Body of a motor-driven dryer timer, in warm, linty air. Origin: shaft axis, at the case's back; z toward the knob; mm.

- Cover plate at z 30.5, over x ±36, y −41 to 34.5. Its 2.5 mm screws at (0, −38) and (17.5, 29.5) reach down to z 21.0 and 19.3; their seats sink to z 29.5 and 26.5.
- Cam journal, 9 diameter, on the axis from z 2; 50 N downward.
- Cam ratchet, radius 12.2, teeth 1 deep, z 2.5 to 9.5: clockwise only.
- Journal, 6 diameter, at (−8.6, −30.0); motor spigot, 8.4, at (−1.0, −23.6).
- Motor ears at (−21, −9), (22, 27), z −9.5.
- Terminals 0.8 thick, 8.95 wide, leaving at (−31, −16.1, 4), (−31, 5.2, 5), (−31, 26.5, 7), (31, −1.5, 0), (31, 19.8, 0); one 7.35 wide at (16.3, −26.3, 0).
- Contact supports at (−5.5, 24.5, 13.3), (−10.9, −20.5, 9.7), (1.7, −17.1, 9.3), (1.0, 15.4, 5.7).
- Flame class V-0; no side-moving mould parts; 300,000 yearly.

Live terminals touch this part directly, so it is a flame-retardant, glass-filled polyester, PBT-GF30 V0. It is moulded as an open tub with 2 mm walls and 1 degree of draft, parted at the rim so that nearly everything inside draws one way.

Each terminal passes a slot and is gripped between two pairs of ribs set 0.72 mm apart at the back, which pinch the 0.8 mm strip. The screw bosses join the walls and are cored from the back, to avoid thick lumps. Four round posts support the contacts.

The one-way stop is a pawl moulded in place, 1.2 mm thick and about 21 mm long. A tooth and its 0.2 mm preload bend it 1.2 mm, a strain of 1.5 x 1.2 x 1.2 / 21² = 0.5%. Its root is rounded by 0.8 mm because it bends at every tooth. A window in the floor lets the other mould half form its underside, so no slide is needed. The motor covers that window except for a slit 0.8 to 1.4 mm wide at the pawl's root, where lint can get in to the live contacts. The slit must be closed: a polyester film 0.1 mm thick, stuck on the back over x −25.5 to −20 and y 7 to 17 before the motor goes on, does it and leaves the pawl free. Pillars on the back carry the motor's ears.

The part in FreeCAD (millimetres):

```python
"""Case."""

import FreeCAD as App
import Part
from FreeCAD import Vector
from math import acos, atan2, cos, degrees, radians, sin, sqrt, tan

CASE_W, CASE_FRONT, CASE_REAR, CASE_H = 72, -41, 34.5, 30.5
WALL, CORNER_R, DRAFT, PIN_DRAFT = 2, 2.5, 1, 0.5
LEDGE_X, LEDGE_Y, LEDGE_SLOPES = -26, -29, (-7.5, -2.5, 13, 17.5)  # the ledge that climbs under terminals A, B and C
BAND_YS, BAND_W, BAND_DEEP, BACK_R = (-12, 11), 8.5, 0.2, 0.6  # two sunken bands run up that side
STEP_WALL = 0.8  # share of the wall's thickness at a ledge's step
PAD_AT, PAD_W, PAD_L, PAD_H = (-16.5, -34.3), 15, 11, 1
SCREW_HEAD = 5
SCREW_L = 8
LONG_SCREW_L = 10
PILOT_D = 2.1
BOSS_D = 5.6
BOSS_CORE_D = 2.6
DIMPLE_AT, POCKET_AT = (0, -38), (17.5, 29.5)  # the two plate screws
SOCKET_H, POST_D, POST_BACK = 4, 3, 2  # cam bearing, and the posts that locate the mating contacts
RIB_T, RIB_L, RIB_H, RIB_PINCH = 1.4, 3.6, 10, 0.04  # each terminal is pressed in between two pairs of ribs
PLAY = 0.2
END_PLAY = 0.5
LEAD_IN = 0.5  # at the mouth of the cam's bearing
PLATE_T, PLATE_R = 0.8, 0.4
PLATE_TOP = CASE_H + PLATE_T
POCKET_R, POCKET_FLOOR_R, POCKET_DEEP = 6.7, 4.2, 4
SCREW_SUNK = 0.3
DIMPLE_FLOOR_R = 1.8
PILOT_ENDS = [PLATE_TOP - reach - 1 for reach in (SCREW_SUNK + LONG_SCREW_L, POCKET_DEEP + SCREW_L)]
BUSH_FLANGE_T = 0.8
FLANGE_T = 1.8
FLANGE_Z = CASE_H - BUSH_FLANGE_T - END_PLAY - FLANGE_T
WAVE_H = 1.1
SHIM_T = 0.2
CLUTCH_SEAT = 0.5
CLUTCH_Z = FLANGE_Z - WAVE_H - 2 * SHIM_T
FINE = 0.6
COARSE = 0.8
MOTOR_TEETH, TRANSFER_TEETH, PINION_TEETH, WHEEL_TEETH = 11, 22, 12, 66
PINION_WAY, MOTOR_WAY = 254, 40  # from the shaft to the pinion, and from there to the motor
WEB = 1.5
TRANSFER_JOURNAL_D = 6
WHEEL_Z = CLUTCH_Z - CLUTCH_SEAT - WEB
TRACK_R = 20
TRACK_STEP = 2
TRACK_H = 3.6
WING_LIFT = 1  # of a control wing by its lobe
JOURNAL_D = 9
RATCHET_R = 12.2
TOOTH_H = 1
PAWL_WAY, PAWL_T, PAWL_H, PAWL_PRELOAD, PAWL_ROOT_R, WINDOW_W = 105, 1.2, 5, 0.2, 0.8, 4.6
TAB_T = 0.8
TAB_W = 6.35
SMALL_TAB_W = 4.75
TAB_X, TAB_PITCH, B_Y, T_Y = 31, 21.3, 5.2, -1.5
SHOULDER = 1.3
SLOT_PLAY = 0.1
BLADE_T, BEND_R, ROOT, WING_GAP = 0.4, 1, 4.5, 0.8
LEAF_LIFT = 0.8
GEARBOX_H = 9.5
SPIGOT_D = 8.4
MOTOR_EARS = [(-21, -9), (22, 27)]


def polar(length, angle):
    return Vector(length * cos(radians(angle)), length * sin(radians(angle)), 0)


def bearing(vector):
    return degrees(atan2(vector.y, vector.x))


PAWL_TIP = polar(RATCHET_R - TOOTH_H, PAWL_WAY) - Vector(0, PAWL_PRELOAD, 0)
PINION_AT = polar(COARSE * (PINION_TEETH + WHEEL_TEETH) / 2, PINION_WAY)
MOTOR_AT = PINION_AT + polar(FINE * (MOTOR_TEETH + TRANSFER_TEETH) / 2, MOTOR_WAY)


class Terminal:
    """A brass strip that stands in a slot of the case's floor."""

    def __init__(self, x, y, seat, facing, jaw=WALL, tab=TAB_W):
        self.x = x
        self.y = y
        self.seat = seat  # height of the case's back where it comes out
        self.facing = facing  # the way into the case
        self.jaw = jaw  # height of the ribs on its inner side
        self.tab = tab

    @property
    def neck(self):
        return self.tab + 2 * SHOULDER

    @property
    def plane(self):
        """The case's back under the strip, with x the way into the case."""
        return App.Placement(Vector(self.x, self.y, self.seat), App.Rotation(Vector(0, 0, 1), self.facing))

    def root(self, side):
        """Where a blade that is riveted to it bends away."""
        return Vector(self.x, self.y, 0) + polar((TAB_T + BLADE_T) / 2, self.facing) + polar(side * ROOT, self.facing + 90)


A = Terminal(-TAB_X, B_Y - TAB_PITCH, 4, 0)
B = Terminal(-TAB_X, B_Y, 5, 0)
C = Terminal(-TAB_X, B_Y + TAB_PITCH, 7, 0)
T = Terminal(TAB_X, T_Y, 0, 180)
X = Terminal(TAB_X, T_Y + TAB_PITCH, 0, 180, 3.5)
S = Terminal(16.3, -26.3, 0, 90, 7, SMALL_TAB_W)


class Contact:
    """A silver contact rivet, and the wing that suits it."""

    def __init__(self, h, wing_w, nose, reach):
        self.h = h
        self.wing_w = wing_w
        self.nose = nose  # depth of the follower: a shoe on a power wing, a bent V on a control wing
        self.reach = reach  # from the follower to the contact


POWER, CONTROL = Contact(1.5, 9, 3, 9), Contact(1, 4, 5.5, 9)


class Switch:
    """One wing of a blade, sprung toward the cam. A lobe lifts a power wing against a leaf outside it; at the lobe's end its shoe
    falls free, and the contacts snap 1.3 mm apart. A control wing lies on a rigid arm inside it until a lobe lifts it off."""

    def __init__(self, common, side, track, contact, arm=0):
        self.common = common
        self.side = side  # the edge of the common terminal that the wing leaves by
        self.track = track  # from the top
        self.contact = contact
        self.arm = arm  # upper height of the rigid arm that passes under the wing, if there is one

    @property
    def radius(self):
        return TRACK_R - self.track * TRACK_STEP

    @property
    def height(self):
        return WHEEL_Z - self.track * TRACK_H - WING_GAP - self.contact.wing_w / 2

    @property
    def root(self):
        return self.common.root(self.side)

    @property
    def tangent(self):
        """Distance of the closed wing from the shaft."""
        rounding = (BEND_R + BLADE_T / 2) * (sqrt(2) - 1)
        return self.radius + self.contact.nose + BLADE_T / 2 - (rounding + WING_LIFT if self.arm else 0)

    @property
    def way(self):
        """From the shaft to the follower."""
        return bearing(self.root) - self.side * degrees(acos(self.tangent / self.root.Length))

    @property
    def post(self):
        """Place and top of the post inside the arm or the leaf's foot."""
        if self.arm:
            return self.mate(-POST_BACK, (TAB_T + POST_D) / 2) + Vector(0, 0, self.arm)
        top = self.height - self.contact.wing_w / 2 - WING_GAP
        return self.mate(-POST_BACK, (BLADE_T + POST_D) / 2) + Vector(0, 0, top)

    def wing(self, along, inward=0):
        """A point of the closed wing, counted from the follower."""
        return polar(self.tangent - inward, self.way) + polar(along, self.way - 90 * self.side)

    def mate(self, along=0, inward=0):
        """A point of the last leg of the arm, or of the leaf on its post, counted from the contact."""
        between = BLADE_T / 2 + 2 * self.contact.h
        return self.wing(self.contact.reach + along, inward + (between + TAB_T / 2 if self.arm else LEAF_LIFT - between - BLADE_T / 2))


DRUM = Switch(B, 1, 0, POWER)
HEATER = Switch(B, -1, 1, POWER)
SENSING = Switch(T, 1, 2, CONTROL, 9.3)
TIMING = Switch(T, -1, 3, CONTROL, 5.7)


def rounded(corners):
    """A closed wire from its corners, (x, y) or (x, y, radius)."""
    points = [Vector(corner[0], corner[1], 0) for corner in corners]
    bends = []
    for before, point, after, corner in zip(points[-1:] + points[:-1], points, points[1:] + points[:1], corners):
        r = corner[2] if len(corner) == 3 else 0
        back, ahead = (before - point).normalize(), (after - point).normalize()
        half = back.getAngle(ahead) / 2
        middle = point + (back + ahead).normalize() * (r / sin(half) - r)
        bends.append((r, point + back * (r / tan(half)), middle, point + ahead * (r / tan(half))))
    edges = []
    for (r, start, middle, end), following in zip(bends, bends[1:] + bends[:1]):
        if r:
            edges.append(Part.Arc(start, middle, end).toShape())
        edges.append(Part.LineSegment(end, following[1]).toShape())
    return Part.Wire(edges)


def underside(section, depth):
    """A section of the plate's top face, moved `depth` into the metal."""
    points, moved = [Vector(corner[0], corner[1], 0) for corner in section], []
    alongs = [(b - a).normalize() for a, b in zip(points, points[1:])]
    downs = [Vector(along.y, -along.x, 0) for along in alongs]
    for point, corner, a, b in zip(points, section, downs[:1] + downs, downs + downs[-1:]):
        point = point + (a + b) * (depth / (1 + a.dot(b)))
        moved.append((point.x, point.y, *(r + (depth if a.cross(b).z > 0 else -depth) for r in corner[2:])))
    return moved


def form_section(section):
    """The room that a hollow of the plate takes up, closed above the rim."""
    moved = underside(section, PLATE_T)
    face = Part.Face(rounded(moved + [(moved[-1][0], 1), (moved[0][0], 1)]))
    return face.rotated(Vector(0, 0, 0), Vector(1, 0, 0), 90)


def rectangle(centre, width, length):
    """The corners of a rectangle, counterclockwise."""
    return [centre + Vector(i * width / 2, j * length / 2, 0) for i, j in ((-1, -1), (1, -1), (1, 1), (-1, 1))]


def drafted(width, length, radius, height, draft, sharp=0):
    """A block on z = 0 that has its full size at the top and narrows downward by the draft.
    The corners at its -y or +y end stay sharp if `sharp` is -1 or 1."""

    def outline(inset):
        corners = rectangle(Vector(0, 0, 0), width - 2 * inset, length - 2 * inset)
        return rounded([(c.x, c.y, 0 if c.y * sharp > 0 else radius - inset) for c in corners])

    foot = outline(height * tan(radians(draft)))
    top = outline(0).translated(Vector(0, 0, height))
    return Part.makeLoft([foot, top], True)


def tapered(corners, height, draft):
    """A prism on a counterclockwise polygon that narrows by the draft, upward or, if the height is negative, downward."""
    inset = abs(height) * tan(radians(draft))
    alongs = [(b - a).normalize() for a, b in zip(corners, corners[1:] + corners[:1])]
    inwards = [Vector(-along.y, along.x, 0) for along in alongs]
    ends = [
        corner + (a + b) * (inset / (1 + a.dot(b))) + Vector(0, 0, height)
        for corner, a, b in zip(corners, inwards[-1:] + inwards[:-1], inwards)
    ]
    outlines = [corners[::-1], ends]
    for i in range(len(corners)):
        outlines.append([corners[i - 1], corners[i], ends[i], ends[i - 1]])
    faces = [Part.Face(Part.makePolygon(outline + outline[:1])) for outline in outlines]
    return Part.Solid(Part.Shell(faces))


def pin(at, radius, height, draft):
    """A round pin that narrows by the draft, upward or, if the height is negative, downward."""
    end_radius = radius - abs(height) * tan(radians(draft))
    return Part.makeCone(radius, end_radius, abs(height), at, Vector(0, 0, 1 if height > 0 else -1))


def tub(inset):
    """The case's outer body, or, set in by the wall, its room."""
    body = drafted(CASE_W - 2 * inset, CASE_REAR - CASE_FRONT - 2 * inset, CORNER_R - inset / 2, CASE_H - inset, DRAFT)
    body = body.makeFillet(BACK_R, [edge for edge in body.Edges if edge.BoundBox.ZMax < BACK_R])
    body = body.translated(Vector(0, (CASE_FRONT + CASE_REAR) / 2, inset))
    ledge_at = Vector(LEDGE_X + inset - CASE_W / 2, LEDGE_Y - inset * STEP_WALL + CASE_W / 2, 0)
    ledge = tapered(rectangle(ledge_at, CASE_W, CASE_W), CASE_H, DRAFT)
    climb = [(y, terminal.seat + inset) for y, terminal in zip((-CASE_W, *LEDGE_SLOPES, CASE_W), (A, A, B, B, C, C))]
    outline = [Vector(0, y, z) for y, z in [*climb, (CASE_W, 0), (-CASE_W, 0), climb[0]]]
    under = Part.Face(Part.makePolygon(outline)).extrude(Vector(-CASE_W, 0, 0))
    body = body.cut(ledge.common(under))
    if not inset:
        for y in BAND_YS:
            band = Part.makeBox(2 * BAND_DEEP, BAND_W, 2 * CASE_H, Vector(-BAND_DEEP, y - BAND_W / 2, -CASE_H))
            band = band.rotated(Vector(0, 0, 0), Vector(0, 1, 0), -DRAFT)
            body = body.cut(band.translated(Vector(-CASE_W / 2, 0, CASE_H)))
    return body


def pawl_window():
    """The opening in the floor through which the pawl's underside is moulded; the motor covers all but a slit of about 1 mm at the pawl's root."""
    root, tip = LEDGE_X + WALL + PLAY, PAWL_TIP.x + 1
    return Part.makeBox(tip - root, WINDOW_W, WALL, Vector(root, PAWL_TIP.y + PAWL_T - WINDOW_W / 2, 0))


case = tub(0).cut(tub(WALL))
case = case.fuse(tapered(rectangle(Vector(*PAD_AT, 0), PAD_W, PAD_L), -PAD_H, DRAFT))

# Bosses for the plate screws, joined to the walls; the rim gives way to the plate's dimple and pocket
for (x, y), wall, tip in zip((DIMPLE_AT, POCKET_AT), (CASE_FRONT + WEB, CASE_REAR - WEB), PILOT_ENDS):
    inward = 1 if y < 0 else -1
    length = inward * (y - wall) + BOSS_D / 2
    boss = drafted(BOSS_D, length, BOSS_D / 2 - 0.3, CASE_H - WALL / 2, -PIN_DRAFT, -inward)
    pilot = pin(Vector(x, y, tip), PILOT_D / 2 - 0.05, CASE_H - tip, -PIN_DRAFT)
    core = pin(Vector(x, y, 0), BOSS_CORE_D / 2, tip - WALL, PIN_DRAFT)  # cored from the back
    case = case.fuse(boss.translated(Vector(x, wall + inward * length / 2, WALL / 2))).cut(pilot).cut(core)

sink = SCREW_HEAD / 2 + SCREW_SUNK
dimple = form_section([(0, DIMPLE_FLOOR_R - sink), (DIMPLE_FLOOR_R, DIMPLE_FLOOR_R - sink, PLATE_R / 2), (sink, 0, 1.5), (sink + 2, 0)])
dimple = dimple.revolve(Vector(0, 0, 0), Vector(0, 0, 1), 360)
case = case.cut(dimple.translated(Vector(*DIMPLE_AT, PLATE_TOP)))
pocket = form_section([(0, -POCKET_DEEP), (POCKET_FLOOR_R, -POCKET_DEEP, 1), (POCKET_R, 0, 1.5), (POCKET_R + 2, 0)])
pocket_end = pocket.revolve(Vector(0, 0, 0), Vector(0, 0, -1), 180)
pocket_side = pocket.extrude(Vector(0, CASE_REAR, 0))
pocket_room = pocket_end.fuse(pocket_side).fuse(pocket_side.mirror(Vector(0, 0, 0), Vector(1, 0, 0))).removeSplitter()
case = case.cut(pocket_room.translated(Vector(*POCKET_AT, PLATE_TOP)))

# Bearings, posts for the mating contacts, and the terminals' ribs and slots
socket_at = Vector(0, 0, WALL)
socket = pin(socket_at, JOURNAL_D / 2 + WALL, SOCKET_H, PIN_DRAFT).cut(pin(socket_at, (JOURNAL_D + PLAY) / 2, SOCKET_H, -PIN_DRAFT))
rims = [edge for edge in socket.Edges if edge.BoundBox.ZMin > WALL + SOCKET_H / 2]
socket = socket.makeChamfer(LEAD_IN, [min(rims, key=lambda edge: edge.Length)])
case = case.fuse(socket)
for switch in (DRUM, HEATER, SENSING, TIMING):
    post = switch.post
    case = case.fuse(pin(post, POST_D / 2, WALL - post.z, -PIN_DRAFT))
for terminal in (A, B, C, T, X, S):
    slot_t, slot_w = TAB_T + 2 * SLOT_PLAY, terminal.neck + SLOT_PLAY
    slot = Part.makeBox(slot_t, slot_w, WALL, Vector(-slot_t / 2, -slot_w / 2, 0))
    slot.Placement = terminal.plane
    case = case.cut(slot)
    for side, height in ((-1, RIB_H), (1, terminal.jaw)):
        for edge in (-1, 1):
            rib_at = Vector(side * ((TAB_T + RIB_L) / 2 - RIB_PINCH), edge * (terminal.neck / 2 - RIB_T), 0)
            rib = tapered(rectangle(rib_at, RIB_L, RIB_T), WALL + height, PIN_DRAFT)
            rib.Placement = terminal.plane
            case = case.fuse(rib)

# The pawl grows out of the ledge's wall, and is drawn as moulded, into the ratchet by its preload
root, back = LEDGE_X + WALL / 2, PAWL_TIP + polar(PAWL_T / sin(radians(PAWL_WAY)), PAWL_WAY)
pawl = tapered(
    [Vector(x, y, WALL) for x, y in ((root, PAWL_TIP.y), (PAWL_TIP.x, PAWL_TIP.y), (back.x, back.y), (root, back.y))],
    PAWL_H,
    PIN_DRAFT,
)
pawl_root = App.BoundBox(
    LEDGE_X + WALL - 0.5, PAWL_TIP.y - 0.5, WALL + 1,
    LEDGE_X + WALL + 0.5, back.y + 0.5, WALL + PAWL_H - 1,
)
case = case.fuse(pawl).removeSplitter()
case = case.makeFillet(PAWL_ROOT_R, [edge for edge in case.Edges if pawl_root.isInside(edge.CenterOfMass)])
case = case.cut(pawl_window())
for at, d in ((PINION_AT, TRANSFER_JOURNAL_D), (MOTOR_AT, SPIGOT_D)):
    case = case.cut(Part.makeCylinder((d + PLAY) / 2, 2 * WALL, at - Vector(0, 0, WALL)))

# Pillars for the motor's ears
for x, y in MOTOR_EARS:
    pillar = pin(Vector(x, y, 0), BOSS_D / 2 + 0.2, -GEARBOX_H, PIN_DRAFT)
    bore = pin(Vector(x, y, 0), PILOT_D / 2 - 0.05, -GEARBOX_H, -PIN_DRAFT)
    case = case.fuse(pillar.cut(bore))

result = case.removeSplitter()
Part.show(result)
```
